- The black dot in a small robot's green eye; each robot has two, so 100 a year.
- It sits in a dish with a flat bottom 7 mm across. The eye's rim stands 1.6 mm above that bottom.
- In the middle of the dish a 2.2 mm hole goes through the remaining 1.0 mm of wall. Battery cells lie right behind it, and nothing may poke through.
- The robot often falls on its face, so the pupil must not be what hits the floor.
- Indoor use, no paint.

A separate black print gives a crisp dot without paint or a colour change in the head. PETG, as filament, suits so small a run.

The dot is 3 mm across and 1 mm high. In a dish 1.6 mm deep it stays 0.6 mm below the rim, which would meet the floor before it. A 2 mm pin centres it in the 2.2 mm hole and leaves room for glue. The pin is 0.8 mm long in a 1.0 mm wall, so it ends 0.2 mm short of the wall's inner face.

It prints face down in 0.1 mm layers, with a brim because so little touches the bed. The narrower pin then stands on top and needs no support. Both ends have 0.3 mm chamfers; the one on the pin helps it find the hole.

The model, in FreeCAD:

```python
"""Pupil."""

import FreeCAD as App
import Part
from FreeCAD import Vector

PLAY = 0.2
FACE_WALL = 1.6
EYE_SINK = 0.6
PUPIL_D, PUPIL_H, PUPIL_PIN_D = 3, 1, 2

pin_h = FACE_WALL - EYE_SINK - PLAY

head = Part.makeCylinder(PUPIL_D / 2, PUPIL_H)
pin = Part.makeCylinder(PUPIL_PIN_D / 2, pin_h, Vector(0, 0, -pin_h))
pupil = head.fuse(pin).removeSplitter()

end_edges = [
    e for e in pupil.Edges
    if abs(e.CenterOfMass.z + pin_h) < 1e-3 or abs(e.CenterOfMass.z - PUPIL_H) < 1e-3
]
pupil = pupil.makeChamfer(0.3, end_edges)

result = pupil
Part.show(result)
```
